People reach into the printer's spool bay to change filament, and a 230 V fan heater stands on its floor. Cover the heater, its terminals and its cable entry so that fingers can't get at them, while warm air still gets out.

Datum is the point on the floor midway between the two spools' axes, on the heater's centre line. The heater's middle is 25 mm in front of it. Its foot measures 84 mm across the bay and 44 mm front to back; the body is 48 mm high, gets up to 70 °C and blows upward through about 900 mm² of slots. The terminals are on its rear side. The cable comes up through a gland nut 25 mm behind the datum. The floor is earthed steel and has M4 threads 61 mm in front of the datum and 61 mm behind it.

The spools are 270 mm across. Their axes lie 153 mm in front of and behind the datum, 175 mm up. One guard a machine, 60 a year.

One box covers heater, terminals and gland together, so no live part is left outside it. It is 90 mm across the bay, 104 mm front to back and 54 mm high. That leaves 2 mm beside the heater's foot and 5 mm above its body. The box is centred between the spools, and its upper edges stay 22 mm clear of them.

It is laser-cut from 1 mm DC01 and bent, with the bottom open. A 16 mm lip at the front and one at the rear lie on the floor, with 4.5 mm holes over the two threads. Powder coating protects it, but under both lips and both screw heads it would also keep the guard from a sure earth, and a loose 230 V wire could make the box live. So a ring 10 mm across round the rear hole, on top of the lip, is masked from the powder, and that screw has a toothed M4 washer, 8 mm across, under its head. The washer bites into the bare steel, and the screw joins the guard to the earthed floor. The floor's designer is asked to keep that M4 thread free of powder too.

Slots are only where the heater is: five in the top, 56 mm long, and five in each side wall, 26 mm long. The rear half over the terminals stays closed. Each slot is 3.5 mm wide, too narrow for a finger. The top ones add up to about 970 mm², slightly more than the heater's own outlet.

The model, in FreeCAD:

```python
"""Heater guard. Covers the bay heater, its terminals and its gland."""

import FreeCAD as App
import Part
from FreeCAD import Vector

D = 840
YC = D / 2
T_LINER = 1
BAY_HEATER, GUARD, GUARD_LIP, GUARD_HOLES = (65, 395), (90, 104, 54), 16, [(0, -61), (0, 61)]
CLEAR = {2: 2.4, 3: 3.4, 4: 4.5, 5: 5.5, 6: 6.6, 8: 9, 10: 11}
X, Y, Z = Vector(1, 0, 0), Vector(0, 1, 0), Vector(0, 0, 1)
AXES = {"x": X, "y": Y, "z": Z}


def about(middle, size):
    return middle - size / 2, middle + size / 2


def raise_outline(axis, corners, span):
    """Extrudes an outline along an axis, between two levels. Corners are square, each given as (u, v, radius)."""
    across, up = {"x": (Y, Z), "y": (X, Z), "z": (X, Y)}[axis]
    base = AXES[axis] * min(span)
    points = [base + across * u + up * v for u, v, r in corners]
    ends, arcs = [], []
    for i, p in enumerate(points):
        r = corners[i][2]
        back = (points[i - 1] - p).normalize()
        ahead = (points[(i + 1) % len(points)] - p).normalize()
        start, end = p + back * r, p + ahead * r
        ends.append((start, end))
        if r:
            way = back + ahead
            middle = p + way * (r * (1 - 0.5 ** 0.5))
            arcs.append(Part.Arc(start, middle, end).toShape())
        else:
            arcs.append(None)
    edges = []
    for i, arc in enumerate(arcs):
        if arc:
            edges.append(arc)
        edges.append(Part.LineSegment(ends[i][1], ends[(i + 1) % len(ends)][0]).toShape())
    face = Part.Face(Part.Wire(edges))
    return face.extrude(AXES[axis] * (max(span) - min(span)))


def pad(axis, size, r, places, span):
    """Rectangles with round corners."""
    a, b = size[0] / 2, size[1] / 2
    return [
        raise_outline(axis, [(u - a, v - b, r), (u + a, v - b, r), (u + a, v + b, r), (u - a, v + b, r)], span)
        for u, v in places
    ]


def fold(axis, corners, span, t):
    """Sheet with square bends. The corners run along one face, with the metal on their left; the inside radius is t."""
    near = [Vector(u, v, 0) for u, v in corners]
    lefts = [Z.cross(b - a).normalize() for a, b in zip(near, near[1:])]
    mitres = [a + b for a, b in zip(lefts, lefts[1:])]
    far = [p + way * t for p, way in zip(near, [lefts[0]] + mitres + [lefts[-1]])]
    near_r, far_r = [0], [0]
    for a, b in zip(lefts, lefts[1:]):
        outer_is_near = a.cross(b).z > 0
        near_r.append(2 * t if outer_is_near else t)
        far_r.append(t if outer_is_near else 2 * t)
    near_r.append(0)
    far_r.append(0)
    outline = [(p.x, p.y, r) for p, r in zip(near, near_r)]
    outline += [(p.x, p.y, r) for p, r in zip(far, far_r)][::-1]
    return raise_outline(axis, outline, span)


def spaced(count, pitch):
    return [(k - (count - 1) / 2) * pitch for k in range(count)]


w, l, high, t = GUARD[0] / 2, GUARD[1] / 2, GUARD[2], T_LINER
vents = [BAY_HEATER[1] - YC + y for y in spaced(5, 7)]

ends = fold("x", [(l + GUARD_LIP, t), (l, t), (l, high), (-l, high), (-l, t), (-l - GUARD_LIP, t)], about(0, GUARD[0] - 4 * t), t)
sides = fold("y", [(w, 0), (w, high), (-w, high), (-w, 0)], about(0, GUARD[1] - 4 * t), t)
guard = ends.fuse(sides).removeSplitter()

cuts = pad("z", (56, 3.5), 1.5, [(0, y) for y in vents], (high - t, high))
cuts += pad("x", (3.5, 26), 1.5, [(y, 24) for y in vents], about(0, GUARD[0]))
# Round the rear hole, a ring 10 across on top of the lip stays free of powder, for the toothed washer that earths the guard
cuts += [Part.makeCylinder(CLEAR[4] / 2, t, Vector(x, y, 0)) for x, y in GUARD_HOLES]
guard = guard.cut(Part.makeCompound(cuts)).removeSplitter()

result = guard
Part.show(result)
```
